A spray drone's battery drops through an opening in its deck into a well in the hull, and the joint between the two must keep hose water and spray out of the electronics beside the well. The opening and the well both measure 172 x 92 mm inside, with 8 mm corner radii. The well's wall is 2.1 mm thick, and its top edge stands 2 mm below the deck's underside. The deck is a thin moulding held by widely spaced screws, so it can't press hard. The 170 x 90 mm battery slides past on every flight and must not rub on the seal. We need 2,000 a year.

The gap is 2 mm and the deck is weak, so the seal has to close under little force. Closed-cell foam does that. I take it 3 mm thick, so the deck squeezes it by a third.

The ring's hole is 172.6 x 92.6 mm, set back 0.3 mm from the well's edge all round. That leaves 1.3 mm between foam and battery on each side when the battery is centred. It has 1 mm of play in the well, so 0.3 mm is left when it slides along one wall. Outside it measures 184 x 104 mm, which makes a band 5.7 mm wide on a wall of 2.1 mm. The spare width lies outside the wall and makes the soft ring easier to lay flat. It can't make up for a ring laid too far out, as only 1.8 mm of foam rests on the wall. So the ring is glued down round a block that fits snugly in the well and has a head above the wall's edge, as large as the ring's hole. The head holds the foam 0.3 mm back from the well all round, which keeps both the battery's last 0.3 mm and the 1.8 mm on the wall.

It is a flat ring of constant thickness, so a steel-rule die cuts it from sheet in one stroke.

The model, in FreeCAD:

```python
"""Battery gasket. x runs aft from the middle of the drone's four rotors, so the well's middle lies at x = 253; z runs up from the foam's underside."""

import FreeCAD as App
import Part
from FreeCAD import Vector

GASKET_T = 3
GASKET_W = 6
BATTERY_X = 253
BATTERY = (170, 90, 230)
BATTERY_WELL = (BATTERY_X - BATTERY[0] / 2 - 1, BATTERY_X + BATTERY[0] / 2 + 1, BATTERY[1] / 2 + 1, 8)


def oblong(x0, x1, half, r, inset=0.0):
    """A block GASKET_T thick with rounded corners, its sides moved inward by inset."""
    block = Part.makeBox(x1 - x0 - 2 * inset, 2 * (half - inset), GASKET_T, Vector(x0 + inset, inset - half, 0))
    upright = [e for e in block.Edges if e.BoundBox.ZLength > GASKET_T / 2]
    return block.makeFillet(r - inset, upright)


well = BATTERY_WELL

result = oblong(*well, -GASKET_W).cut(oblong(*well, -0.3))
Part.show(result)
```
